This body joins a three-finger pneumatic gripper to a robot flange, ISO 9409-1-50-4-M6, whose face lies 75 mm above the datum, the centre of the body's lower face. At 90°, 210° and 330° an 8 mm thick arm foot bears at radius 11 from height 2 up to 16.5, with M2.5 screws at heights 5.5 and 13.5, beside a plate on a flat at radius 12 and 19 high; between the arms, three circuit boards 31 × 16.5 × 1 mm stand upright with their backs at radius 9, centred at height 39.5, each with one central M2 screw and a corner cut by 2.5. Each board has a socket 10 mm wide at its upper and lower end, into which a plug slides lengthwise; eight 0.8 mm leads come up the hub's flat to the lower plug, and a 2 mm loom leaves from the upper one. Six 3.2 mm hoses enter from below, 6 mm out and 4.7 mm to each side of every arm's centre line, and must leave sideways at 90° under the flange, where a cable tie 2.5 mm wide holds them and the looms; a hand may push with 100 N at height 9.5, and 10 are needed a year.

Hose bends, grooves and board bays in one body suit printing, and ten a year pay for no mould. It is ABS, printed solid with the flange down; the mill then skims the flange face and drills it.

- The hub is a hexagon 24 mm across flats, with grooves 1 mm deep that locate the arms. Above it the stem is 28 mm round.
- The hoses gather through funnels into a six-sided bore, 10 mm across flats. Where the bore is straight, the flats leave 2.2 mm behind the arms' insert holes and 2 mm behind the floors of the board bays, but 1.2 mm behind the boards' insert holes.
- The bore turns out on a 13.5 mm radius under the 7 mm flange.
- Each bay has a ledge, a boss for the insert and a filled corner, so a board fits one way only.
- The dowel hole stops 2 mm short of the flange's underside.
- The insert holes are 3.2 mm for the arms and 2.7 mm for the boards, 0.3 mm under the outside diameters of the inserts. In holes of the full 3.5 and 3 mm no plastic would melt into the knurls, and the screws could pull the inserts out.

The push gives 100 × 58.5 = 5.85 N m at the flange. An uncut stem would see 2.7 MPa; the hose exit raises that, so this place needs a load test.

CAD program (CadQuery, mm):

```python
"""Adapter."""

from math import cos, radians, sin
import cadquery as cq

ROOT_L = 12
INLET_Y = 4.7
INLET_Z = 6
LUER_L = 7.5
LUER_IN = 5.3
NEEDLE_HUB_L = 11
COLLAR_BACK = 1.2
BARB_L = 4.5
TUBE_D = 3.2
COUPLING_X = -ROOT_L - NEEDLE_HUB_L - (LUER_L - LUER_IN)
BARB_X = COUPLING_X - COLLAR_BACK - BARB_L
FINGERS = {"rear": 90, "left": 210, "right": 330}
SEAT_R, SEAT_Z, SPLAY = 18.8, 75, 35
ARM_T = 8
HEEL_Z = 2
HUB_Z, HUB_H, HUB_FACE = 104, 19, 12
GROOVE_R, GROOVE_H, GROOVE_PLAY = 11, 16.5, 0.2
HUB_SCREW_Z = (5.5, 13.5)
ADAPTER_L, STEM_D, BORE_D = 75, 28, 11
BORE_AF = 10  # flats in the bore leave a floor behind every insert and bay
FLANGE_D = 63
FLANGE_T = 7
FLANGE_PCD = 50
FLANGE_HOLE = 6.6
SPIGOT_D, SPIGOT_H, SPIGOT_PLAY = 31.5, 3, 0.3
DOWEL_D = 6
DOWEL_IN = 5
TUBE_RING, ELBOW_R, ELBOW_Z = 3.6, 13.5, 49.3
FUNNEL_D, FUNNEL_H, THROAT, THROAT_D = 5.5, 14, (4.4, 4.4, 4.5), 3.9  # the throat passes the lower insert
WAY_Z = 60  # past the upper plug's travel each way runs out, so a post of the stem stands at each side of the tubes
TIE_Y = 18.5
TIE_Z = 64.5
TIE_R = 6.6
TIE_W = 2.5
TIE_HOLE, TIE_PLAY = 4, 0.5
HUB_INSERT, BOARD_INSERT, INSERT_ROOM = (3.5, 3), (3, 2), 0.8  # outside diameter and length; room for the melt
INSERT_BITE = 0.3  # each hole is this much under its insert, so that plastic melts into the knurls
LEAD_IN = 0.5
FLANGE_Z, BUNDLE_Z = ADAPTER_L - FLANGE_T, ELBOW_Z + ELBOW_R
BOARD_L = 31
BOARD_W = 16.5
BOARD_T = 1
BOARD_R, BOARD_Z, BAY_FLOOR, BAY_PLAY, LEDGE, END_LEDGE, BOSS_D = 9, 39.5, 7, 0.3, 0.8, 1.5, 5
BOARD_KEY = 2.5  # a cut corner lets the board into its bay one way only, with the loom's socket up
RAMP_H, RAMP_W = 8, 8.2
SOCKET_W = 10
SEAT = cq.Location((SEAT_R, 0, SEAT_Z - HUB_Z), (0, 1, 0), 90 - SPLAY)


def facing(r, z):
    """z points out from the hub, y up."""
    return cq.Workplane("YZ", origin=(r, 0, z))


def ring_place(way):
    """Where a finger's tube lies in the bore."""
    return TUBE_RING * cos(radians(30)), way * TUBE_RING * sin(radians(30))


def bore_section():
    s = cq.Sketch().circle(BORE_D / 2)
    for angle in (0, 60, 120):
        s = s.rect(2 * BORE_D, BORE_AF, angle=angle, mode="i")
    return s.clean()


def keyed_outline(width, length, key):
    """A rectangle with its corner at -x, -y cut off."""
    x, y = width / 2, length / 2
    return [(key - x, -y), (x, -y), (x, y), (-x, y), (-x, key - y)]


bay_w, way_w = BOARD_W + 2 * BAY_PLAY, SOCKET_W + 4 * BAY_PLAY
bay_l, way_floor = BOARD_L + 2 * BAY_PLAY, BOARD_R + BOARD_T - BAY_PLAY
run_out = STEM_D / 2 + LEAD_IN - way_floor

body = (
    cq.Workplane("XY")
    .polygon(6, 2 * HUB_FACE / cos(radians(30)))
    .extrude(HUB_H)
    .faces("<Z")
    .edges()
    .chamfer(LEAD_IN)
)
body = body.union(cq.Workplane("XY", origin=(0, 0, HUB_H)).circle(STEM_D / 2).extrude(FLANGE_Z - HUB_H))

# The tubes' way: up the bore and out to the rear under the flange.
section = bore_section()
body = (
    body.cut(cq.Workplane("XY").placeSketch(section).extrude(ELBOW_Z))
    .cut(
        cq.Workplane("XY", origin=(0, 0, ELBOW_Z))
        .placeSketch(section)
        .revolve(90, (0, ELBOW_R), (-1, ELBOW_R))
    )
    .cut(
        cq.Workplane("XZ", origin=(0, ELBOW_R, BUNDLE_Z))
        .placeSketch(section)
        .extrude(ELBOW_R - STEM_D / 2)
    )
)

r, top = (SPIGOT_D - SPIGOT_PLAY) / 2, ADAPTER_L + SPIGOT_H
flange = (
    cq.Workplane("XZ")
    .polyline([
        (0, FLANGE_Z),
        (FLANGE_D / 2 - LEAD_IN, FLANGE_Z),
        (FLANGE_D / 2, FLANGE_Z + LEAD_IN),
        (FLANGE_D / 2, ADAPTER_L - LEAD_IN),
        (FLANGE_D / 2 - LEAD_IN, ADAPTER_L),
        (r, ADAPTER_L),
        (r, top - LEAD_IN),
        (r - LEAD_IN, top),
        (0, top),
    ])
    .close()
    .revolve(360, (0, 0), (0, 1))
)
body = (
    body.union(flange)
    .copyWorkplane(cq.Workplane("XY", origin=(0, 0, ADAPTER_L)))
    .polarArray(FLANGE_PCD / 2, 45, 360, 4)
    .hole(FLANGE_HOLE, FLANGE_T)
    .pushPoints([(0, FLANGE_PCD / 2)])
    .hole(DOWEL_D, DOWEL_IN)
    .pushPoints([(TIE_R, TIE_Y), (-TIE_R, TIE_Y)])
    .hole(TIE_HOLE, FLANGE_T)
)

# The tie that takes the pull of tubes and looms lies over a bridge between its two holes.
tie = (
    cq.Sketch()
    .push([(0, FLANGE_Z + LEAD_IN - TIE_Z + FLANGE_T / 2)])
    .rect(2 * TIE_R, FLANGE_T)
    .reset()
    .circle(TIE_R, mode="s")
)
body = body.cut(
    cq.Workplane("XZ", origin=(0, TIE_Y, TIE_Z)).placeSketch(tie).extrude(TIE_W / 2 + TIE_PLAY, both=True)
)

# The arm slides up its groove to the end; the groove's mouth is flared.
half = (ARM_T + GROOVE_PLAY) / 2
finger = (
    facing(GROOVE_R, 0)
    .polyline([
        (-half - LEAD_IN, 0),
        (half + LEAD_IN, 0),
        (half, HEEL_Z),
        (half, GROOVE_H),
        (-half, GROOVE_H),
        (-half, HEEL_Z),
    ])
    .close()
    .extrude(HUB_FACE - GROOVE_R)
)
finger = finger.union(
    facing(GROOVE_R, 0)
    .pushPoints([(0, z) for z in HUB_SCREW_Z])
    .circle((HUB_INSERT[0] - INSERT_BITE) / 2)
    .extrude(-(HUB_INSERT[1] + INSERT_ROOM))
)
for way in (1, -1):
    barb = (SEAT * cq.Location((BARB_X, way * INLET_Y, INLET_Z))).toTuple()[0]
    throat = (THROAT[0], way * THROAT[1], THROAT[2])
    rings = [
        cq.Wire.makeCircle(d / 2, cq.Vector(*place), cq.Vector(0, 0, 1))
        for place, d in (
            ((barb[0] + LEAD_IN, barb[1], 0), FUNNEL_D),
            (throat, THROAT_D),
            ((*ring_place(way), FUNNEL_H), TUBE_D),
        )
    ]
    finger = finger.union(cq.Workplane(obj=cq.Solid.makeLoft(rings, True)))

# The board's bay, with a ledge all round, a boss, and ways for plugs and leads.
bay = (
    facing(BOARD_R, BOARD_Z)
    .polyline(keyed_outline(bay_w, bay_l, BOARD_KEY))
    .close()
    .extrude(STEM_D / 2)
)
bay = bay.union(
    facing(BAY_FLOOR, BOARD_Z)
    .polyline(keyed_outline(bay_w - 2 * LEDGE, bay_l - 2 * END_LEDGE, END_LEDGE))
    .close()
    .moveTo(0, 0)
    .circle(BOSS_D / 2)
    .extrude(BOARD_R - BAY_FLOOR)
)
bay = bay.union(
    facing(BOARD_R, BOARD_Z)
    .circle((BOARD_INSERT[0] - INSERT_BITE) / 2)
    .extrude(-(BOARD_INSERT[1] + INSERT_ROOM))
)
plug_way = (
    cq.Workplane("XZ")
    .polyline([
        (way_floor, HUB_H),
        (way_floor + run_out, HUB_H),
        (way_floor + run_out, WAY_Z + run_out),
        (way_floor, WAY_Z),
    ])
    .close()
    .extrude(way_w / 2, both=True)
)
ramp = (
    cq.Workplane("XZ")
    .polyline([
        (HUB_FACE, HUB_H - RAMP_H),
        (STEM_D, HUB_H - RAMP_H),
        (STEM_D, BOARD_Z),
        (way_floor, BOARD_Z),
        (way_floor, HUB_H),
    ])
    .close()
    .extrude(RAMP_W / 2, both=True)
)

for azimuth in FINGERS.values():
    body = body.cut(finger.rotate((0, 0, 0), (0, 0, 1), azimuth))
    for tool in (bay, plug_way, ramp):
        body = body.cut(tool.rotate((0, 0, 0), (0, 0, 1), azimuth + 60))

result = body
```
